Please design the wheel at the rear end of a robot's rubber track, where the belt turns back. 40 a year.

Take the belt's centre plane as zero. The belt is 180 mm wide and its inner face must run at 87 mm radius. Two rows of guide horns, 20 mm high, stand on that face and occupy 15 to 27 mm on each side of zero. The wheel turns on a fixed 30 mm axle with two sealed 6206 bearings (62 × 16), whose outer end faces lie 57 mm each side of zero. Room ends 67 mm inboard, at screw heads, and 77 mm outboard, at a side plate. At peak drive both belt runs pull together, 6.3 kN in all. The wheel works in mud and water and close to fire, so it gets hot. Keep it light; the robot has a mass limit.

Here the wheel turns round a load that stays put, so a loose outer ring would creep and wear its seat. That rules out aluminium near a fire. C45 steel expands with the bearings and keeps the 61.98 mm seats 0.02 mm tight.

The wheel is turned from bar, 174 mm across and 130 mm wide. Each bearing sits 8 mm inside an end face, against a shoulder, under a rim 36 mm wide. The belt's 6.3 kN thus goes straight down into the bearings.

Between the rims a groove 58 mm wide clears the horns by 2 mm a side. They need only 20 mm of depth, but I cut it down to a 64 mm core, which leaves a 10 mm wall round the axle space. Compared with a 130 mm groove floor, that saves 4.6 kg. Eight 25 mm holes through both rims save another 2.2 kg. About 10.6 kg remains. The rims are painted, with the bearing seats masked.

The model, in OpenSCAD:

```openscad
// Idler. z runs along the axle from one end face; the belt's centre plane, the brief's zero, lies at z = 65.

$fn = 192;
eps = 0.01;

IDLER_R = 87;
WHEEL_W = 130;
WHEEL_GROOVE = 58;
WHEEL_GROOVE_D = 64;
WHEEL_BORE = 44;
SEAT_D = 61.98;  // two 6206 in N7 seats
SEAT_DEPTH = 24;
EDGE = 1;
IDLER_HOLES = 8;
IDLER_HOLES_D = 106;
IDLER_HOLE_D = 25;

// The section of the turned form, with its lead-in chamfers.
module half_section() {
    bore = WHEEL_BORE / 2;
    seat = SEAT_D / 2;
    top = WHEEL_W - SEAT_DEPTH;

    difference() {
        polygon([
            [seat + EDGE, 0],
            [IDLER_R - EDGE, 0],
            [IDLER_R, EDGE],
            [IDLER_R, WHEEL_W - EDGE],
            [IDLER_R - EDGE, WHEEL_W],
            [seat + EDGE, WHEEL_W],
            [seat, WHEEL_W - EDGE],
            [seat, top],
            [bore + EDGE, top],
            [bore, top - EDGE],
            [bore, SEAT_DEPTH + EDGE],
            [bore + EDGE, SEAT_DEPTH],
            [seat, SEAT_DEPTH],
            [seat, EDGE]
        ]);
        translate([WHEEL_GROOVE_D / 2, (WHEEL_W - WHEEL_GROOVE) / 2])
            square([100, WHEEL_GROOVE]);
    }
}

difference() {
    rotate_extrude() half_section();
    for (k = [0 : IDLER_HOLES - 1])
        rotate([0, 0, k * 360 / IDLER_HOLES])
            translate([IDLER_HOLES_D / 2, 0, -eps])
                cylinder(d = IDLER_HOLE_D, h = WHEEL_W + 2 * eps);
}
```
